A spring launcher throws pet treats, and this piece carries its motor and guide rod. Coordinates in mm: x right, s back along the launcher's floor, h square to the floor.

1. Gearmotor, 25 across: face at x -2, shaft toward +x at s 28.5, h 29. Two M3 holes 17 apart, bush 7. Peak torque 0.70 N m.
2. Guide rod, 4 × 60, along s at x 14.2, h 9.
3. An 11 mm spring on the rod pushes rearward at s 62.5 with up to 26 N. A 10.8 mm buffer strikes forward at s 11.5 with about 90 N.
4. A paddle slides between them above h 3.6.
5. The launch tube's wall is at x 20. Its posts end at x 12 and take screws at (s 16.5, h -5.2) and (54.5, 40.4). A ledge on the wall, x 17 to 20, s 21 to 36 and h -0.6 to 1, slides in from the front under the tray and needs a stop at s 36.
6. The frame takes one screw at x -19, s 47, h 10.2, on a face tilted 14°.
7. A switch board at x -6 takes screws at (s 53.7, h 19.4) and (55.4, 31.3). Its fork reaches through the plate at (46.6, 26.5) and reads flags 18.3 from the shaft, on a 45 mm wheel at x 3.0 to 4.6.
8. The case's floor is level, 13.8 below the point s 0, h 0.

60,000 a year.

Spring and buffer push outward at the two ends of the rod, so one piece should close that loop: a tray under the rod with a wall at each end, joined along its side to the motor's plate.

The plate is 2.5 mm thick, the tray 2.2 mm and the end walls 3.5 mm. Draft thins the tray to 1.8 mm at its free edge, 2.0 mm on average. At the blow the tray's floor is the weakest section. Without any help from the plate it would see 90 × 6.9 / (23.3 × 2.0² / 6) = 40 MPa in bending, about 60% of acetal's yield. Webs to the lower screw post make a closed box under that wall and lower it further. At the spring's wall the tray is cut level to clear the case's floor, which leaves 1.5 mm on average; there the spring gives 26 × 6.7 / (23.3 × 1.5² / 6) = 20 MPa.

The rod slips through a 4.05 mm hole in front and presses into 3.93 mm behind, so it needs no clip. The motor sits in a cup 4 mm deep, with 0.2 mm clearance all round, on a 2.2 mm floor. A gusseted lug carries recoil to the frame.

It is injection moulded with the tray level in the mould, so that pins along the rod's line form both holes.

The model, in build123d:

```python
"""Motor mount. A plate with the motor's seat, and a tray whose end walls hold the guide rod and take the spring's push and the bumper's blow.
The model stands as in the product: x right, y back, z up. The brief's s 0, h 0 lies at y -34.6, z 17, and s falls 14° toward the back."""

import math
from build123d import *

DEPTH = 73.2
FRONT = -DEPTH / 2
DRAFT, GAP = 0.5, 0.2
WALL_ROOT, RIB_ROOT = 1.2, 0.6  # inside radii of mouldings: half the wall between walls, a quarter at ribs and bosses
PANEL_BACK = FRONT + 2
SILL = 17
INNER = 13.5
OVERSIZE = 6
LUG_FACE = INNER - 2.6
LUG_WIDTH = 11
GUSSET = 9
MOUNT_LUG = (-19, 15.5)
SLOPE = 14
CREST = PANEL_BACK
TUBE_LEFT = 20
TUBE_REAR = 33.2
TUBE_FOOT = 3.3
BARREL_H = 28
PADDLE_S = 25
ROD_X = 14.2
ROD_H = 9
ROD = (4, 60)
HEAD_S = (18.5, PADDLE_S)
SPRING_FITTED = 37.5
BUMPER = 7
END_WALL = 3.5
TRAY_H = (1, 3.2)
ANVIL_TOP = 13.8
SEAT_TOP = 21
ANVIL_S, SPRING_SEAT = HEAD_S[0] - BUMPER, HEAD_S[1] + SPRING_FITTED
PIN_S = 30.5
PIN_H = 18.5
PIN = (4, 12)
BASE_R = 10.5
CAM = (PIN_S - PIN[0] / 2, PIN_H + BASE_R)
FLAG_R = 18.3
SWITCH_ANGLE = -8
MOUNT_FACE, MOUNT_BACK, MOUNT_FRONT, MOUNT_TOP, MOTOR_FACE, MOTOR_WALL = -3.5, -6, -26.5, 53.5, -2, 2.2
GEARBOX_SCREWS, POST_END, LEDGE_S = [(16.5, -5.2), (54.5, 40.4)], 12, (21, 36)
SENSOR_SCREWS = [(x, -8) for x in (-6, 6)]
SENSOR_PADS = [(x, -9.8) for x in (-1.9, 0, 1.9)]
BOARD_SCREW = (2.2, 6.5, 4.2, 1.8)
MOTOR_BOX = (25, 25)
MOTOR_BUSH = (7, 2.5)
MOTOR_HOLES = (-8.5, 8.5)
LAUNCHER = Location((0, CREST, SILL), (-SLOPE, 0, 0))
CUT, STANDING = Mode.SUBTRACT, (Align.CENTER, Align.CENTER, Align.MIN)


def tan(degrees):
    return math.tan(math.radians(degrees))


def polar(r, degrees, about=(0, 0)):
    return about[0] + r * math.cos(math.radians(degrees)), about[1] + r * math.sin(math.radians(degrees))


def span(middle, size):
    return middle - size / 2, middle + size / 2


def sloped(s, h):
    """The y and z of a point of the launcher."""
    return polar(h, 90 - SLOPE, polar(s, -SLOPE, (CREST, SILL)))


def sloped_bar(s, h):
    return [sloped(s[0], h[0]), sloped(s[1], h[0]), sloped(s[1], h[1]), sloped(s[0], h[1])]


def across(axis, at):
    """The sketch plane square to an axis; it shows (y, z), (x, z) or (x, y)."""
    return {"x": Plane.YZ.offset(at), "y": Plane.XZ.offset(-at), "z": Plane.XY.offset(at)}[axis]


def drafted(sketch, to, angle=DRAFT, mode=Mode.ADD):
    """Extrudes a sketch as far as the coordinate `to`, its walls leaning in by the draft angle."""
    solids = []
    for face in sketch.sketch.faces():
        axis = Vector([abs(round(v)) for v in face.normal_at()])
        way = axis * (to - face.center().dot(axis))
        seat = Plane(face.center(), z_dir=way)
        flat = seat.to_local_coords(face)
        flat = flat if flat.normal_at().Z > 0 else -flat
        solid = Solid.extrude_taper(flat, (0, 0, way.length), angle) if angle else Solid.extrude(flat, (0, 0, way.length))
        solids.append((solid if solid.center().Z > 0 else solid.mirror(Plane.XY)).moved(seat.location))
    add(solids, mode=mode)


def block(axis, start, end, u, v, angle=DRAFT, mode=Mode.ADD, radius=0.0):
    """A rectangular pad or pocket over the ranges u and v."""
    with BuildSketch(across(axis, start)) as sketch:
        with Locations((sum(u) / 2, sum(v) / 2)):
            Rectangle(abs(u[1] - u[0]), abs(v[1] - v[0]))
        if radius:
            fillet(sketch.vertices(), radius)
    drafted(sketch, end, angle, mode)


def prism(axis, start, end, corners, angle=DRAFT, mode=Mode.ADD, radius=0.0):
    """A pad or pocket with a polygon's outline."""
    with BuildSketch(across(axis, start)) as sketch:
        Polygon(*corners, align=None)
        if radius:
            fillet(sketch.vertices(), radius)
    drafted(sketch, end, angle, mode)


def rounds(axis, start, end, spots, d, angle=DRAFT, mode=Mode.ADD):
    """Round bosses or pockets."""
    plane, depth = across(axis, start), abs(end - start)
    way = Vector([abs(v) for v in plane.z_dir]) * (end - start)
    with Locations([Plane(plane.from_local_coords(spot), z_dir=way) for spot in spots]):
        if angle:
            Cone(d / 2, d / 2 - depth * tan(angle), depth, align=STANDING, mode=mode)
        else:
            Cylinder(d / 2, depth, align=STANDING, mode=mode)


def holes(axis, start, end, spots, d, lead=0.0):
    """Plain holes, with a lead-in chamfer at their start."""
    rounds(axis, start, end, spots, d, 0, CUT)
    if lead:
        rounds(axis, start, start + math.copysign(lead, end - start), spots, d + 2 * lead, 45, CUT)


def pilots(axis, start, end, spots, screw):
    """Cored holes for thread-forming screws."""
    d = round(0.8 * screw[0], 1) + 0.06
    rounds(axis, start, end, spots, d, DRAFT, CUT)
    rounds(axis, start, start + math.copysign(0.35, end - start), spots, d + 0.6, 45, CUT)


def bosses(axis, start, end, spots, d, angle=DRAFT, root=RIB_ROOT):
    """Round bosses with a radius at the root."""
    plane, height = across(axis, start), abs(end - start)
    way = Vector([abs(v) for v in plane.z_dir]) * (end - start)
    with BuildPart(mode=Mode.PRIVATE) as boss:
        turned([(0, -0.5), (d / 2 + root, -0.5), (d / 2 + root, 0), (d / 2, 0, root), (d / 2 - height * tan(angle), height), (0, height)])
    with Locations([Plane(plane.from_local_coords(spot), z_dir=way) for spot in spots]):
        add(boss.part)


def round_inside(piece, radius, where=lambda middle: True, room=False):
    """Rounds the sharp inside corners that a piece has so far, or those that a room will leave in it; `where` chooses among them by their middles."""
    normals, sense = {}, 1 if room else -1
    for face in piece.faces():
        for edge in face.edges():
            normals.setdefault(edge, []).append(face.normal_at(edge @ 0.5))
    fillet([edge for edge, sides in normals.items() if sense * sides[0].cross(sides[-1]).dot(edge % 0.5) > 0.45 and where(edge @ 0.5)], radius)


def turned(corners, mode=Mode.ADD):
    """A polygon of (r, z), revolved about z; a third number rounds its corner."""
    with BuildSketch(Plane.XZ) as sketch:
        Polygon(*[corner[:2] for corner in corners], align=None)
        for r, z, radius in (corner for corner in corners if len(corner) > 2):
            fillet(sketch.vertices().sort_by_distance((r, z))[0], radius)
    revolve(sketch.sketch, Axis.Z, mode=mode)


def lug(start, screw_at):
    """A slotted lug between two gussets, which carries the launcher's recoil into the frame."""
    x, z = screw_at
    tip = x + math.copysign(4.5, x - start)
    with BuildPart(mode=Mode.PRIVATE) as channel:
        block("x", start, tip, (LUG_FACE - GUSSET, INNER), span(z, LUG_WIDTH))
        block("x", tip, start, (LUG_FACE - GUSSET - 1, LUG_FACE), span(z, LUG_WIDTH - 3.6), mode=CUT, radius=0.8)
        prism("z", *span(z, LUG_WIDTH), [(start, LUG_FACE - GUSSET), (tip, LUG_FACE - 1), (tip, INNER), (start, INNER)], 0, Mode.INTERSECT)
        holes("y", INNER, LUG_FACE - 1, [screw_at], 3.3)
        block("x", tip, x, (LUG_FACE - 2, INNER + 1), span(z, 3.3), 0, CUT)
    add(channel.part)


def gearbox_screws():
    return [sloped(*p) for p in GEARBOX_SCREWS]


def launch_motor_screws():
    y, z = sloped(*CAM)
    return [(y, z + step) for step in MOTOR_HOLES]


def switch_spots(spots):
    """The y and z of places on the sensor board."""
    angle = SWITCH_ANGLE - SLOPE
    return [polar(u, angle + 90, polar(FLAG_R - v, angle, sloped(*CAM))) for u, v in spots]


axis, (under, over), (s, h) = [sloped(*CAM)], TRAY_H, GEARBOX_SCREWS[0]
front, rear, lean = ANVIL_S - END_WALL, SPRING_SEAT + END_WALL, 0.12
tray = [(front, under), (rear, under), (rear, SEAT_TOP), (SPRING_SEAT - lean, SEAT_TOP), (SPRING_SEAT - lean, over),
        (ANVIL_S + lean, over), (ANVIL_S + lean, ANVIL_TOP), (front, ANVIL_TOP)]
outline = [(MOUNT_FRONT, TUBE_FOOT), (TUBE_REAR, TUBE_FOOT), (TUBE_REAR, MOUNT_TOP - (TUBE_REAR - INNER) * tan(SLOPE)),
           (INNER, MOUNT_TOP), (-INNER, MOUNT_TOP), (MOUNT_FRONT, BARREL_H)]
with BuildPart(mode=Mode.PRIVATE) as blank:
    for end in (MOUNT_BACK, TUBE_LEFT):
        prism("x", MOUNT_FACE, end, outline, radius=2)
with BuildPart() as mount:
    block("x", MOUNT_FACE, MOUNT_BACK, span(0, DEPTH + OVERSIZE), (-OVERSIZE, MOUNT_TOP + OVERSIZE), 0)
    prism("x", MOUNT_FACE, TUBE_LEFT - GAP, [sloped(*p) for p in tray], radius=0.6)
    round_inside(mount, WALL_ROOT)
    prism("x", MOUNT_FACE, TUBE_LEFT - GAP, sloped_bar((LEDGE_S[1] - 0.1, LEDGE_S[1] + 1.9), (under - 2.4, under + 1)))
    # Two webs tie the lower post to the tray, and make a closed box under the bumper's wall
    prism("x", MOUNT_FACE, POST_END, [sloped(*p) for p in ((s - 6.9, under + 1), (s - 3, h - 1), (s + 3, h - 1), (s + 6.9, under + 1))])
    rounds("x", MOUNT_FACE, POST_END, gearbox_screws(), 7.2)
    # Motor's cup
    rounds("x", MOUNT_FACE, MOTOR_FACE + MOTOR_WALL, axis, MOTOR_BOX[0] + 4.2)
    rounds("x", MOUNT_BACK, MOTOR_FACE, axis, MOTOR_BOX[0] + 0.4, mode=CUT)
    round_inside(mount, RIB_ROOT, lambda at: at.X < POST_END - 1 and sloped(LEDGE_S[1] - 1, 0)[0] > at.Y or at.Z > SILL)
    add(blank.part, mode=Mode.INTERSECT)
    prism("x", POST_END, MOUNT_FACE, [sloped(*p) for p in ((s - 4.6, under + 0.2), (s - 3.2, h + 3.2), (s + 3.2, h + 3.2), (s + 4.6, under + 0.2))], mode=CUT, radius=RIB_ROOT)
    rounds("x", MOUNT_BACK, POST_END, gearbox_screws(), 3.6, mode=CUT)
    # The rod slips through the front wall and is 0.07 tight in the rear one
    with Locations(LAUNCHER):
        holes("y", front, ANVIL_S + 1, [(ROD_X, ROD_H)], ROD[0] + 0.05, 0.4)
        holes("y", rear, SPRING_SEAT - 1, [(ROD_X, ROD_H)], ROD[0] - 0.07)
    holes("x", MOTOR_FACE, MOTOR_FACE + MOTOR_WALL, axis, MOTOR_BUSH[0] + 0.15, 0.3)
    holes("x", MOTOR_FACE, MOTOR_FACE + MOTOR_WALL, launch_motor_screws(), 3.3)
    # Bosses for the sensor board, and windows for its parts and its lead's joints
    bosses("x", MOUNT_FACE, MOUNT_FACE + 4.5, switch_spots(SENSOR_SCREWS), 4.8)
    pilots("x", MOUNT_BACK, MOUNT_FACE + 3.6, switch_spots(SENSOR_SCREWS), BOARD_SCREW)
    for (left, right), (low, high) in (((-6.2, 2.6), (-3.6, 3.5)), ((-3, 3), span(SENSOR_PADS[0][1], 2.4))):
        prism("x", MOUNT_BACK, MOUNT_FACE + RIB_ROOT, switch_spots([(left, low), (right, low), (right, high), (left, high)]), 0, CUT, 0.5)
    lug(MOUNT_BACK, MOUNT_LUG)
    round_inside(mount, RIB_ROOT, lambda at: abs(at.X - MOUNT_BACK) < 0.01)

result = mount.part
```
